Design the shaft of a stepper motor, 20,000 a year. Stations run from the mounting face, minus to the rear.

- Output: 12.7 mm, to +32, with a 5 x 5 x 25 key centred at +19.
- Front bearing: bore 17, from -6.5 to -18.5.
- Rotor, -20.5 to -96: four steel packs, bore 20, pressed on, each with a tab 2.97 wide and 1.2 high that sets its angle. Between them lie two ring magnets, magnetised along the axis, and a spacer in the middle, all with a bore of 20.3.
- Rear bearing: bore 15, from -103.1 to -114.1. It locates the shaft both ways, with a DIN 471 circlip behind.
- Encoder hub: bore 8, stops at -127, held by a set screw at -131.4. The shaft ends by -134.
- Loads: 8.5 N m; 290 N sideways at +19; 225 N endwise. The air gap is 0.1 mm, so seats must run true.

The magnets' flux must go out through the packs, and a magnetic shaft would short it inside the rings. Stainless 303 is practically non-magnetic and turns well. The shaft is turned from bar, milled, and ground on its seats between centres.

A collar of 23.5 mm between front bearing and rotor is the stop for both. Everything behind it gets smaller, so all rotor parts pass on from the rear. The rotor seat is 20.05 mm, 0.05 tight. It ends in a 19.9 mm lead-in, and a flared groove catches the tabs before the press bites. The rear bearing lies between the core's shoulder and the circlip groove.

The keyed end is the weakest section. On the 9.7 mm circle under the 3 mm keyway, torque gives 16 x 8500 / (π x 9.7³) = 47 MPa. At the shoulder behind it the belt adds 290 x 20 = 5800 N mm, or 29 MPa before the notch effect, which an R0.6 root softens. A flat on the 7.97 mm tail takes the set screw.

CAD program (FreeCAD, mm):

```python
"""Shaft."""

import math
import FreeCAD as App
import Part
from FreeCAD import Vector

STACK_FRONT = -17.5
SHEET = 0.5
STATOR_SHEETS = 165
STACK = STATOR_SHEETS * SHEET  # the die gauges the strip and parts each pack within half a sheet of its length
STACK_REAR = STACK_FRONT - STACK
ROTOR_FRONT = STACK_FRONT - 3  # 1.5 clear of the front hub and 2.5 of the rear one; the packs' scatter leaves 1.2 of each
FRONT_BEARING = (17, 40, 12, 24.4)  # 6203
REAR_BEARING = (15, 35, 11, 21.4)  # 6202
SPIGOT_IN = 1.5  # how far each bell's hub enters the stator
REAR_HUB_END = STACK_REAR + SPIGOT_IN
BORE_GROOVE = (37, 1.6, 3)  # DIN 472 for a 35 bore: diameter, width, and the land before it
SHAFT_GROOVE = (14.3, 1.1, 1.5)  # DIN 471 for a 15 shaft: diameter, width, and the land behind it
COLLAR_D = 23.5
COLLAR_T = 2
FRONT_BEARING_Z = ROTOR_FRONT + COLLAR_T
REAR_BEARING_Z = REAR_HUB_END - BORE_GROOVE[2] - BORE_GROOVE[1] - REAR_BEARING[2]
SHAFT_D = 12.7
SHAFT_END = 32
SHOULDER_Z = -1
SHOULDER_R = 0.6
CHAMFER = 0.5
SEAT_TIGHT = 0.01  # upper limit of the bearing seats; ground to h5 below it, they are k5 within a micron
SEAT_LEAD = 0.3
SLIP = 0.03  # play of the disc hub
CORE_D = 20  # the bore of the rotor packs
CORE_TIGHT = 0.05  # of their ground seat
CORE_LEAD = (19.9, 4)  # diameter and length over which a pack slips on and finds its groove
CORE_END = REAR_BEARING_Z + REAR_BEARING[2]
NECK_D = 11  # ends in the shoulder for the disc hub
NECK_END = -127
TAIL_D = 8
TAIL_END = -133.5
TAIL_FLAT = (0.5, 5)  # depth and length
CENTRE_D = 2.7
CENTRE_ANGLE = 60
KEY = (5, 5, 25)
KEY_Z = 19
KEYWAY_W = 4.97  # 5 P9, which holds the key tight
KEYWAY_DEPTH = 3
TAB_GROOVE_W = 3
TAB_GROOVE_DEPTH = 1.4
TAB_FLARE = (0.5, 2)  # lead-in on each flank, and its length


def lean(height, draft):
    """How far a wall with this draft moves over its height."""
    return abs(height) * math.tan(math.radians(draft))


def spun(profile):
    """A solid of revolution from (diameter, z) points."""
    points = [Vector(d / 2, 0, z) for d, z in profile]
    face = Part.Face(Part.makePolygon(points + points[:1]))
    return face.revolve(Vector(0, 0, 0), Vector(0, 0, 1), 360)


def ring(bore, outside, height, z):
    base = Vector(0, 0, z)
    return Part.makeCylinder(outside / 2, height, base).cut(Part.makeCylinder(bore / 2, height, base))


def slot(floor, width, start, end):
    """A round-ended slot along z, from its floor outwards along y."""
    r = width / 2
    low, high = start + r, end - r
    wire = Part.Wire([
        Part.LineSegment(Vector(r, floor, low), Vector(r, floor, high)).toShape(),
        Part.Arc(Vector(r, floor, high), Vector(0, floor, end), Vector(-r, floor, high)).toShape(),
        Part.LineSegment(Vector(-r, floor, high), Vector(-r, floor, low)).toShape(),
        Part.Arc(Vector(-r, floor, low), Vector(0, floor, start), Vector(r, floor, low)).toShape(),
    ])
    return Part.Face(wire).extrude(Vector(0, COLLAR_D / 2, 0))


def shaft_profile():
    """(diameter, z) from the output end to the encoder end."""
    front, rear, core, tail = FRONT_BEARING[0] + SEAT_TIGHT, REAR_BEARING[0] + SEAT_TIGHT, CORE_D + CORE_TIGHT, TAIL_D - SLIP
    lead_d, lead_l = CORE_LEAD
    seat_end = REAR_BEARING_Z - SHAFT_GROOVE[1] - SHAFT_GROOVE[2]
    return [(SHAFT_D - 2 * CHAMFER, SHAFT_END), (SHAFT_D, SHAFT_END - CHAMFER), (SHAFT_D, SHOULDER_Z),
            (front - 2 * SEAT_LEAD, SHOULDER_Z), (front, SHOULDER_Z - SEAT_LEAD), (front, FRONT_BEARING_Z), (COLLAR_D, FRONT_BEARING_Z),
            (COLLAR_D, ROTOR_FRONT), (core, ROTOR_FRONT), (core, CORE_END + lead_l + 1), (lead_d, CORE_END + lead_l),
            (lead_d, CORE_END + SEAT_LEAD), (lead_d - 2 * SEAT_LEAD, CORE_END),
            (rear, CORE_END), (rear, seat_end + SEAT_LEAD), (rear - 2 * SEAT_LEAD, seat_end), (NECK_D, seat_end), (NECK_D, NECK_END),
            (tail, NECK_END), (tail, TAIL_END + CHAMFER), (tail - 2 * CHAMFER, TAIL_END)]


centre_depth = CENTRE_D / 2 / lean(1, CENTRE_ANGLE / 2)
keyway_end, groove_end = KEY_Z - KEY[2] / 2, ROTOR_FRONT + TAB_GROOVE_W / 2
groove_floor, (flare, flare_l) = CORE_D / 2 - TAB_GROOVE_DEPTH, TAB_FLARE

shaft = spun([(0, SHAFT_END - centre_depth), (CENTRE_D, SHAFT_END), *shaft_profile(), (CENTRE_D, TAIL_END), (0, TAIL_END + centre_depth)])
shoulder = [e for e in shaft.Edges
            if isinstance(e.Curve, Part.Circle)
            and abs(e.CenterOfMass.z - SHOULDER_Z) < 0.01
            and abs(e.Curve.Radius - SHAFT_D / 2) < 0.01]
shaft = shaft.makeFillet(SHOULDER_R, shoulder)

shaft = shaft.cut(ring(SHAFT_GROOVE[0], CORE_D, SHAFT_GROOVE[1], REAR_BEARING_Z - SHAFT_GROOVE[1]))

for floor, width, start, end in ((SHAFT_D / 2 - KEYWAY_DEPTH, KEYWAY_W, keyway_end, SHAFT_END + KEY[0]),
                                 (groove_floor, TAB_GROOVE_W, CORE_END - TAB_GROOVE_W / 2, groove_end)):
    shaft = shaft.cut(slot(floor, width, start, end))

half = TAB_GROOVE_W / 2
lead_in = Part.Face(Part.makePolygon([
    Vector(-half - flare, groove_floor, CORE_END),
    Vector(half + flare, groove_floor, CORE_END),
    Vector(half, groove_floor, CORE_END + flare_l),
    Vector(-half, groove_floor, CORE_END + flare_l),
    Vector(-half - flare, groove_floor, CORE_END),
]))
shaft = shaft.cut(lead_in.extrude(Vector(0, COLLAR_D / 2, 0)))

shaft = shaft.cut(Part.makeBox(TAIL_D, TAIL_D, TAIL_FLAT[1], Vector(-TAIL_D / 2, TAIL_D / 2 - TAIL_FLAT[0], TAIL_END)))

result = shaft.removeSplitter()
Part.show(result)
```
